- A bent steel channel ties a crawler's two wheel arms together; this piece fills what is left between one flange and its arm.
- The gap varies from machine to machine with the bending, from 0.3 to 1.2 mm, and is 0.76 at the nominal size.
- Two M6 bolts pass through, 100 apart. The flange is 170 long. Its flat runs from 10.5 below the bolts' line to 10.6 above it, where the bend begins.
- The bolts clamp it; it must not crush or creep, or they go slack.
- Sewage on both sides, painted steel against anodised aluminium.
- 200 a year, chosen by the fitter at assembly.

Bending cannot hold the channel's width to a tenth, and without a filler the bolts would pull the arms inward. A flat plate in a range of thicknesses solves that without machining the channel: the fitter measures the gap and takes the sheet that fills it. At the nominal width it is 0.76 mm.

Stainless 304 does not creep under the bolts as a plastic shim would, and it bears the sewage.

The shim is 20 mm high, so it stays on the flange's flat and off the bend. Further up, the bend curves away and would leave it unsupported. At 130 mm long it reaches 15 mm past each bolt and spreads the clamping between them. The two holes are 7 mm for M6, which allows for the channel's own hole error. Corners are rounded by 2 mm for the fingers. Laser cutting needs no tool for any thickness.

The model, in OpenSCAD:

```openscad
// Plate shim. Its origin is midway between the bolts and 47.5 above their line; y points up, z from the flange to the arm.

$fn = 96;

BRIDGE_LOW = -58;
ENDS = [1, -1];
PLATE_BOLTS = [for (e = ENDS) [e * 50, -47.5]];
PLATE_HOLE = 7;
SHIM = [130, 20];
SHIM_T = 0.76;  // each is chosen from sheets of 0.3 to 1.21 to fill the gap that the bent plate leaves

module rounded_rectangle(size, r) {
    offset(r) offset(delta = -r) square(size, center = true);
}

linear_extrude(SHIM_T)
    difference() {
        translate([0, BRIDGE_LOW + SHIM[1] / 2]) rounded_rectangle(SHIM, 2);
        for (p = PLATE_BOLTS) translate(p) circle(d = PLATE_HOLE);
    }
```
